Standing passengers on an outdoor cart need a bar to grip, pleasant to bare hands in frost. It bridges two upright wooden posts, each 27 square, which stand 108 apart between centres. Each post has a 16 mm bore right through it, on the bar's axis, 808 above the floor. The posts' outer faces should look finished, with nothing standing proud.

A rider may pull with 500 N in any direction, at the middle of the bar. It gets rain, sun and many hands. There are four on a cart and 12 carts a year: 48.

Wood is warm to the hand, and maple is hard and fine-grained, so it wears smooth. The bar is turned in one piece, 135 long: a grip of 27 diameter and 81 length, with a tenon at each end.

The grip's ends are shoulders that butt on the posts' inner faces and set their distance. The tenons are 27 long, so they end flush with the outer faces. At 15.9 in a 16 bore they leave room for glue.

The tenon's root is the weak section. With 250 N at each post's middle, 13.5 from the shoulder, it sees 3.4 N m, or about 9 MPa. The middle of the grip sees 13.5 N m, or 7 MPa. Maple breaks at around 100, which leaves a good reserve for knots and weathering. Varnish keeps the rain out.

The model, in build123d:

```python
"""Loop bar."""

from build123d import *

SLAT = 27
TENON_D = 16


def half_section(*points):
    """The outline of a turned piece from (diameter, z) pairs."""
    with BuildSketch(Plane.XZ) as section:
        Polygon(*[(d / 2, z) for d, z in points], align=None)
    return section.sketch


def turned(*points):
    with BuildPart() as piece:
        revolve(half_section(*points), Axis.Z)
    return piece.part


grip, end, tenon = 1.5 * SLAT, 2.5 * SLAT, TENON_D - 0.1

result = turned((0, -end), (tenon - 1, -end), (tenon, 0.5 - end), (tenon, -grip), (SLAT, -grip),
              (SLAT, grip), (tenon, grip), (tenon, end - 0.5), (tenon - 1, end), (0, end))
```
